Five of these bars make one small commutator, so 2,500,000 are needed each year. Each passes current from a carbon brush to the ends of two coils. Radii are from the shaft axis; zero is the bar's front, rearward positive.

- Brush track: 7.6 mm diameter, from 3.1 to 7.1 mm, plus 0.2 mm of float each way. Neighbouring bars stand 72° apart and must not touch.
- Wires: 0.3 mm enamelled copper, joined at radius 7.8 mm by a hot electrode that closes the joint.
- A ring varistor, 9.5 mm inside, 12.7 mm outside and 1 mm thick, is soldered on with its front at 0.5 mm.
- A plastic hub is moulded round the bars and must hold them at 6,500 rpm. It ends at 9.7 mm, with a 3.2 mm bore. At the front its band, 9.4 mm in diameter, covers the bars up to 2.4 mm.
- Fan blades turn outside radius 10.4 mm.
- 8.2 A for up to 3 s.

Copper strip, 0.5 mm thick, carries the current, and one die can blank it, curve it and turn both ends.

The bar spans 65° of its 72° pitch, leaving a slit of about 0.46 mm at the track. Its curved face runs from 1.2 to 7.6 mm and the brush needs 2.9 to 7.3 mm, so the brush stays on it at both ends of the float. With the claw the bar is 9.1 mm long.

At the front a 1.5 mm wide riser turns outward with a 0.5 mm inside bend. From radius 5 to 7.5 mm it widens to 2.6 mm. This shoulder gives the varistor a solder pad and keeps the wire out at the hook. The tip is folded over the wire at 7.8 mm, with a 1 mm leg for the electrode to press. The closed hook ends near radius 8.5 mm, clear of the fan.

At the rear a claw 1.6 mm wide leans in at 45° for 1.4 mm. Plastic closes over it like a dovetail, and the hub's band lies over the bar's front, so neither end can lift at speed.

The part in CadQuery (millimetres):

```python
"""Segment. The bar with its hook folded over the wire."""

from math import cos, radians, sin, tan
import cadquery as cq

SLOTS = 5
SLOT_PITCH = 360 / SLOTS
WIRE_D = 0.3
DRAFT = 1
COMMUTATOR_D = 7.6
SEGMENT_T = 0.5
SEGMENT_ARC = SLOT_PITCH - 7
SEGMENT_L = 7.6
SEGMENT_NECK_L = 1.2
CLAW_W, CLAW_L, CLAW_ANGLE = 1.6, 1.4, 45  # dovetail under the hub's nose
CLAW_SET = 0.1  # the flat claw starts this far under the bar's crown
RISER_W = 1.5
RISER_BEND_R = 0.5
HOOK_R, HOOK_L = 7.8, 1  # where the wire lies in the hook, and the leg that is folded over it
SHOULDER_W, SHOULDER_L = 2.6, 2.5  # the riser is wider here: it carries the varistor and keeps the wire out at the hook
SHOULDER_R = HOOK_R - WIRE_D - SHOULDER_L


def rounded(corners, width):
    """A strip of this width, centred on the XZ plane, through corners (x, z) or (x, z, radius)."""
    strip = (
        cq.Workplane("XZ", origin=(0, width / 2, 0))
        .polyline([corner[:2] for corner in corners])
        .close()
        .extrude(width)
    )
    for x, z, radius in (corner for corner in corners if len(corner) == 3):
        strip = strip.edges(cq.selectors.NearestToPointSelector((x, 0, z))).fillet(radius)
    return strip


def lean(height, draft=DRAFT):
    """How far a line that leans by draft degrees moves sideways over its height."""
    return height * tan(radians(draft))


def polar(radius, angle):
    return cq.Vector(radius * cos(radians(angle)), radius * sin(radians(angle)))


def claw_line(depth):
    """Corners (r, z) of a bar's claw, at a depth under its outer face."""
    knee = cq.Vector(COMMUTATOR_D / 2 - CLAW_SET, SEGMENT_L + SEGMENT_T)
    tip = knee + polar(CLAW_L, 90 + CLAW_ANGLE) + polar(depth, 180 + CLAW_ANGLE)
    return [
        (knee.x - depth, SEGMENT_L),
        (knee.x - depth, knee.y - lean(depth, CLAW_ANGLE / 2), RISER_BEND_R + SEGMENT_T - depth),
        (tip.x, tip.y),
    ]


def pressed_segment(riser_tip):
    """One copper bar of the commutator, with a straight riser along +X and a claw at the far end."""
    outer = COMMUTATOR_D / 2
    inner = outer - SEGMENT_T
    riser = rounded(
        [
            (inner, SEGMENT_NECK_L),
            (inner, 0, RISER_BEND_R + SEGMENT_T),
            (riser_tip, 0),
            (riser_tip, SEGMENT_T),
            (outer, SEGMENT_T, RISER_BEND_R),
            (outer, SEGMENT_NECK_L),
        ],
        RISER_W,
    )
    claw = rounded(claw_line(0) + claw_line(SEGMENT_T)[::-1], CLAW_W)
    shoulder = cq.Workplane("XY", origin=(SHOULDER_R, 0, 0)).box(
        SHOULDER_L, SHOULDER_W, SEGMENT_T, centered=(False, True, False)
    )
    return (
        cq.Workplane("XZ")
        .moveTo(inner, SEGMENT_NECK_L)
        .lineTo(outer, SEGMENT_NECK_L)
        .lineTo(outer, SEGMENT_L)
        .lineTo(inner, SEGMENT_L)
        .close()
        .revolve(SEGMENT_ARC, (0, 0, 0), (0, 1, 0))
        .rotate((0, 0, 0), (0, 0, 1), -SEGMENT_ARC / 2)
        .union(riser)
        .union(claw)
        .union(shoulder)
    )


wire_z = SEGMENT_T + WIRE_D / 2
hook_top = 2 * SEGMENT_T + WIRE_D
hook = (
    cq.Workplane("XZ", origin=(0, RISER_W / 2, 0))
    .moveTo(HOOK_R, 0)
    .threePointArc((HOOK_R + WIRE_D / 2 + SEGMENT_T, wire_z), (HOOK_R, hook_top))
    .lineTo(HOOK_R - HOOK_L, hook_top)
    .lineTo(HOOK_R - HOOK_L, SEGMENT_T + WIRE_D)
    .lineTo(HOOK_R, SEGMENT_T + WIRE_D)
    .threePointArc((HOOK_R + WIRE_D / 2, wire_z), (HOOK_R, SEGMENT_T))
    .close()
    .extrude(RISER_W)
)

result = pressed_segment(HOOK_R).union(hook)
```
